A cast lid, not machined, closes the feedback housing of a servomotor. Between them goes this seal.

- Rim's outer corners in each quadrant, mm from the axis: (74.9, 37.6), (51.1, 51.1), (37.6, 74.9).
- Opening: (71.7, 22.3), (60.3, 23.8), (60.3, 41.8), (48.3, 48.3), (43, 56), (32.5, 56), (32, 71.7). Both outlines repeat every quarter turn.
- Four collars on the lid, 7.4 across at (62, -38) and each quarter turn, touch the rim and hold the faces 1 mm apart.
- Four pockets for the heads of the housing's own screws break the rim: radius 5.5 about (69, 32) and each quarter turn, 8 deep, open to the outside over the corner. Between pocket and opening 3.2 of rim is left.
- The lid's face may stray by a few tenths.
- It must keep out dust and splashed coolant, and the lid may be opened for service.
- 6000 a year.

The gap is fixed at 1 mm but not even, so the seal has to be soft and give well beyond the error. I take a soft closed-cell nitrile foam, 1.5 mm thick. The collars squeeze it by a third, and where the gap is a few tenths wider it still touches both faces. Closed cells do not soak up coolant, but the rubber itself must also withstand mineral oil, which most cutting coolants carry. EPDM, the usual foam for weather seals, swells and softens in it; nitrile hardly does.

It is one flat ring cut from sheet on a steel-rule die. It covers the whole rim, so it lies as wide as the metal allows. Over the four screw pockets it hangs free, and seals on the 3.2 of rim inside them. The four holes are 7.8 across and pass the 7.4 collars with 0.2 all round. The collars then clamp metal to metal, and the foam does not carry the screws' force.

The part in CadQuery (millimetres):

```python
"""Lid gasket. At its free thickness."""

import math
import cadquery as cq

HOUSING_L = 43
GASKET_T = 1.5  # closed-cell nitrile foam: EPDM would swell in the coolant's oil
STOCK = 0.5  # on faces that are machined
DRAFT_OUT = 0.8
HOUSING_HALF, HOUSING_FLAT, HOUSING_VALLEY = 75.5, 38, 51.5
HOUSING_EDGE_R, HOUSING_VALLEY_R = 4, 8
HOUSING_WALL = 3.2
HOUSING_SCREW_AT = (69, 32)
NOTCH_R = 5.5
LID_SCREW_AT = (62, -38)
LID_BOSS_R = 6
GASKET_HOLE = 7.8


def slope(height, angle):
    return height * math.tan(math.radians(angle))


def four(point):
    """A point, and its copies a quarter turn apart."""
    x, y = point[:2]
    return [(x, y, *point[2:]), (-y, x, *point[2:]), (-x, -y, *point[2:]), (y, -x, *point[2:])]


def all_round(corners):
    """The corners of one quadrant, repeated round the axis."""
    return [four(corner)[k] for k in range(4) for corner in corners]


def outline(corners):
    """A closed figure through (x, y, corner radius), anticlockwise."""
    face = cq.Face.makeFromWires(cq.Wire.makePolygon([cq.Vector(*c[:2]) for c in corners], close=True))
    for radius in sorted({c[2] for c in corners}):
        spots = [cq.Vector(*c[:2]) for c in corners if c[2] == radius]
        face = face.fillet2D(radius, [v for v in face.Vertices() if any((v.Center() - s).Length < 1e-4 for s in spots)])
    return cq.Workplane(obj=face.outerWire()).toPending()


RIM_INSET = slope(HOUSING_L + STOCK, DRAFT_OUT)  # the housing narrows by this toward the lid


def housing_outline():
    return outline(all_round([(HOUSING_HALF, HOUSING_FLAT, HOUSING_EDGE_R), (HOUSING_VALLEY, HOUSING_VALLEY, HOUSING_VALLEY_R), (HOUSING_FLAT, HOUSING_HALF, HOUSING_EDGE_R)]))


def housing_room():
    """The opening at the rim: inside the wall, and inside the bosses of both sets of screws."""
    flat, valley = HOUSING_HALF - RIM_INSET - HOUSING_WALL, HOUSING_VALLEY - HOUSING_WALL
    x, y = (v - NOTCH_R - HOUSING_WALL for v in HOUSING_SCREW_AT)
    u, v = (w - LID_BOSS_R for w in four(LID_SCREW_AT)[1])
    return outline(all_round([(flat, y - 1, 3), (x, y + 0.5, 7), (x, y + 18.5, 3), (valley, valley, 12), (u + 11, v, 3), (u + 0.5, v, 5.5), (u, flat, 2.5)]))


gasket = (
    housing_outline()
    .offset2D(-RIM_INSET)
    .extrude(GASKET_T)
    .cut(housing_room().extrude(GASKET_T))
    .pushPoints(four(LID_SCREW_AT))
    .circle(GASKET_HOLE / 2)
    .cutThruAll()
)

result = gasket
```
